The front end of an electric cylinder must guide and wipe its push rod and close the barrel. Datum: barrel end face, z forward.

- Rod Ø30, in a pressed dry bush Ø34 × 25 mm, with a pressed wiper Ø40 × 5 mm in front.
- Barrel: 61 mm square, bore Ø50 H8, 46 × 2 O-ring. Inside it there is room back to z −7.
- A buffer, Ø42 outside and Ø31 inside, with a Ø43.2 × 1.3 bead, snaps in with its back at z −4. It passes on up to 4.05 kN forward.
- A guide plate, 15 mm thick with a Ø46 bore, is centred on this piece.
- Four M6 bolts on 45 × 45 mm run from that plate into the barrel.
- Ø4 dowels: to the barrel at (−13, −27), to the plate at (13, −27).
- Dusty workshop air; 500 a year.

Bush, barrel and guide plate must share one axis, so I want their seats in one piece. It is milled from 6061 in two set-ups: spigot and bush seat first, then nose and wiper seat.

The square body is 17 mm thick. Behind it a spigot Ø49.96 × 7 mm enters the barrel with its O-ring; ahead a nose Ø45.96 × 12 mm carries the guide plate. The bush runs from z −4 to 21, inside all three, so its length adds nothing to the cylinder.

The buffer is narrower inside than the bush is outside, so it also pushes on the bush. A Ø31 shoulder, 3 mm thick, stands in front of the bush and stops it moving into the wiper.

The wiper seat leaves 3 mm of wall in the nose. The buffer sits in a recess 3 mm deep with a groove for its bead; 1.6 mm of wall remains between that groove and the O-ring's.

The model, in CadQuery:

```python
"""Front cap."""

import math
import cadquery as cq

BREAK, LEAD_IN = 0.3, 0.5  # chamfers on edges and at seats
SLIP = 0.04
DRILL_POINT = 140
CLEAR = {4: 4.5, 5: 5.5, 6: 6.6, 8: 9}
DOWEL_D = 4
DOWEL_HOLE = 8


def grid(dx, dy):
    return [(-dx / 2, -dy / 2), (dx / 2, -dy / 2), (dx / 2, dy / 2), (-dx / 2, dy / 2)]


BARREL_W = 61
BARREL_R = 9
BORE = 50
SPIGOT_L = 7
BOLTS = grid(45, 45)
CAP_DOWEL, GUIDE_DOWEL = grid(26, 54)[:2]  # each joint of the stack is clocked at a place of its own
O_GROOVE_D = 46.8
O_GROOVE_W = 2.7
O_GROOVE_FROM = 2.3
FRONT_BUFFER = (31, 42, 7)
BUFFER_RECESS = 3
BEAD_GROOVE = (1.6, 1.5)
CAP_L, NOSE_D, NOSE_L, CAP_BORE = 17, 46, 12, 31
BUSH_D, BUSH_L, WIPER = 34, 25, (40, 5, 8)  # ISO 3547 wrapped bush


def turned(outline):
    """Solid of revolution about Z, from (diameter, z) corners."""
    return (
        cq.Workplane("XZ")
        .polyline([(d / 2, z) for d, z in outline])
        .close()
        .revolve(360, (0, 0, 0), (0, 1, 0))
    )


def point_length(d):
    return d / 2 / math.tan(math.radians(DRILL_POINT / 2))


def hole(body, points, z, way, *steps, tip=False, mouth=BREAK):
    """Cuts stepped holes of (diameter, depth) from the face at z; way is +1 or -1 along Z."""
    outline, top = [(0, 0), (steps[0][0] + 2 * mouth, 0)], mouth
    for d, depth in steps:
        outline += [(d, top), (d, depth)]
        top = depth
    outline.append((0, top + tip * point_length(steps[-1][0])))
    cutter = turned([(d, z + way * h) for d, h in outline])
    for x, y in points:
        body = body.cut(cutter.translate((x, y, 0)))
    return body


def spigot(face, way):
    """A spigot in the barrel, with its O-ring groove."""
    d, near = BORE - SLIP, SPIGOT_L - O_GROOVE_FROM - O_GROOVE_W
    outline = [
        (0, 0),
        (d, 0),
        (d, near),
        (O_GROOVE_D, near),
        (O_GROOVE_D, near + O_GROOVE_W),
        (d, near + O_GROOVE_W),
        (d, SPIGOT_L - LEAD_IN),
        (d - 2 * LEAD_IN, SPIGOT_L),
        (0, SPIGOT_L),
    ]
    return turned([(d, face + way * h) for d, h in outline])


def buffer_recess(body, d, z, way):
    """With a groove at its floor for the buffer's bead."""
    return hole(
        body,
        [(0, 0)],
        z,
        way,
        (d, BUFFER_RECESS - BEAD_GROOVE[1]),
        (d + BEAD_GROOVE[0], BUFFER_RECESS),
        mouth=LEAD_IN,
    )


cap = (
    cq.Workplane("XY")
    .box(BARREL_W, BARREL_W, CAP_L, centered=(True, True, False))
    .edges("|Z")
    .fillet(BARREL_R)
    .faces("<Z or >Z")
    .edges()
    .chamfer(BREAK)
)
cap = cap.union(spigot(0, -1))

# the guide plate's pilot
nose = (
    cq.Workplane("XY", origin=(0, 0, CAP_L))
    .circle((NOSE_D - SLIP) / 2)
    .extrude(NOSE_L)
    .faces(">Z")
    .edges()
    .chamfer(LEAD_IN)
)
cap = cap.union(nose)

cap = buffer_recess(cap, FRONT_BUFFER[1], -SPIGOT_L, 1)
cap = hole(
    cap,
    [(0, 0)],
    BUFFER_RECESS - SPIGOT_L,
    1,
    (BUSH_D, BUSH_L),
    (CAP_BORE, CAP_L + NOSE_L + SPIGOT_L),
    mouth=LEAD_IN,
)
cap = hole(cap, [(0, 0)], CAP_L + NOSE_L, -1, WIPER[:2], mouth=LEAD_IN)
cap = hole(cap, BOLTS, 0, 1, (CLEAR[6], CAP_L))
cap = hole(cap, [CAP_DOWEL], 0, 1, (DOWEL_D, DOWEL_HOLE), tip=True)
cap = hole(cap, [GUIDE_DOWEL], CAP_L, -1, (DOWEL_D, DOWEL_HOLE), tip=True)

result = cap
```
